Last compound gear before a servo's output: driven at 3.7:1, driving at 34:11. It turns at 155 rpm on a fixed 2.47 mm pin, in grease, and takes 1.15 N m at stall, a short overload, when the output gives 3.3 N m.

Heights are from its lower face, which rests on a 3.3 mm ring; a bush face lies at 7.15 mm.

- Output wheel: 34 teeth, module 0.5, shift −0.5, 11.25 mm away, from 0 to 4.3 mm. Its hub above that is 6.7 mm across.
- Driving pinion: 10 teeth, module 0.4, shift +0.5, 9.45 mm away on the opposite side, from 4.3 to 6.95 mm. A 10 mm hub lies under it.

Keep 0.4 mm between overlapping wheels at rest. The output may have 1 degree of play in all. We build 50,000 a year.

The output wheel takes 3.3 N m / 8.5 mm = 388 N at stall. Over 4.3 mm of face at module 0.5 that is 180 MPa before the form factor, and I estimate 660 MPa at the roots. That needs case-hardened steel, here 16MnCr5.

The pinion has 11 teeth and points down; the wheel has 37 and lies on top, 2.2 mm thick. Its underside is at 4.75 mm, 0.45 mm above the output wheel. A hob could not run out in that gap, so the gear is metal injection moulded in one piece.

The wheel is 15.3 mm across, which passes the output's hub with 0.25 mm to spare. The pinion's shift of +0.5 thickens its roots, and its tips are shortened by 0.2 modules to keep a land. There is 1.1 mm of steel between root and bore.

The bore is reamed to 2.5 mm before hardening, for 0.03 mm of play on the pin. At 6.95 mm long, the gear keeps 0.2 mm of end play.

The part in CadQuery (millimetres):

```python
"""Third gear."""

import math
import cadquery as cq

HEAD_PROUD = 0.8
BOTTOM_H = 4
SLEEVE_H = 20.8
Z_BOTTOM = HEAD_PROUD
Z_SLEEVE = Z_BOTTOM + BOTTOM_H
Z_DECK = Z_SLEEVE + SLEEVE_H
# module, teeth, shift, thinning, root_r
THIRD_WHEEL = (0.4, 37, -0.375, 0, 0.24)
THIRD_PINION = (0.5, 11, 0.5, 0.07, 0.15)
FIRST_FACE = 0.8
SECOND_FACE = 1.2
THIRD_FACE = 2.2
OUTPUT_FACE = 4.3
PRESSURE_ANGLE, TIP_CUT = 20, 0.2  # the pinions' tips are shortened by 0.2 modules, which leaves lands of 0.4
WHEEL_GAP = 0.45
MIDDLE_BORE = 2.5
BORE_BREAK = 0.1
COLLAR_H = 0.25
Z_FIRST = Z_DECK + COLLAR_H
Z_SECOND = Z_FIRST + FIRST_FACE + WHEEL_GAP
Z_THIRD = Z_SECOND + SECOND_FACE + WHEEL_GAP
Z_THIRD_WHEEL = Z_THIRD + OUTPUT_FACE + WHEEL_GAP
Z_GEARS_TOP = Z_THIRD_WHEEL + THIRD_FACE


def level(z):
    return cq.Workplane("XY", origin=(0, 0, z))


def polar(radius, angle):
    return radius * math.cos(angle), radius * math.sin(angle)


def gear_outline(gear, z):
    """Involute teeth with rounded roots, the first of them on +x. A wheel's roots are as much shallower as its pinion's tips are shorter."""
    module, teeth, shift, thinning, root_r = gear
    alpha, step = math.radians(PRESSURE_ANGLE), 2 * math.pi / teeth
    pitch_r, tip_r = module * teeth / 2, module * (teeth / 2 + shift + 1 - TIP_CUT * (shift > 0))
    base_r, floor_r = pitch_r * math.cos(alpha), tip_r - module * (2.25 - TIP_CUT)
    thickness = module * (math.pi / 2 + 2 * shift * math.tan(alpha)) - thinning

    def half(r):
        beta = math.acos(min(1, base_r / r))
        return thickness / 2 / pitch_r + math.tan(alpha) - alpha - math.tan(beta) + beta

    # the root's fillet touches the involute or, inside the base circle, the radius under it
    centre_r = floor_r + root_r
    foot_r, fillet_end = math.sqrt(centre_r**2 - root_r**2), half(base_r) + math.asin(root_r / centre_r)
    if foot_r > base_r:
        foot_r, fillet_end = math.hypot(base_r, math.sqrt(centre_r**2 - base_r**2) - root_r), half(centre_r) + root_r / base_r
    radii = [foot_r + (tip_r - foot_r) * share for share in (0, 0.2, 0.4, 0.7, 1)]

    outline = level(z).moveTo(*polar(floor_r, -fillet_end))
    for k in range(teeth):
        turn = k * step
        rise = [polar(r, turn - half(r)) for r in radii]
        fall = [polar(r, turn + half(r)) for r in reversed(radii)]
        outline = (
            outline.radiusArc(rise[0], root_r)
            .threePointArc(rise[1], rise[2])
            .threePointArc(rise[3], rise[4])
            .threePointArc(polar(tip_r, turn), fall[0])
            .threePointArc(fall[1], fall[2])
            .threePointArc(fall[3], fall[4])
            .radiusArc(polar(floor_r, turn + fillet_end), root_r)
            .threePointArc(polar(floor_r, turn + step / 2), polar(floor_r, turn + step - fillet_end))
        )
    return outline.close()


def bore(d, start, end):
    """A reamed hole with both its edges broken."""
    r, mouth = d / 2, d / 2 + BORE_BREAK
    return (
        cq.Workplane("XZ")
        .polyline([(0, start), (mouth, start), (r, start + BORE_BREAK), (r, end - BORE_BREAK), (mouth, end), (0, end)])
        .close()
        .revolve(360, (0, 0, 0), (0, 1, 0))
    )


length = Z_GEARS_TOP - Z_THIRD
pinion = gear_outline(THIRD_PINION, 0).extrude(length - THIRD_FACE)
wheel = gear_outline(THIRD_WHEEL, length - THIRD_FACE).extrude(THIRD_FACE)

result = pinion.union(wheel).cut(bore(MIDDLE_BORE, 0, length))
```
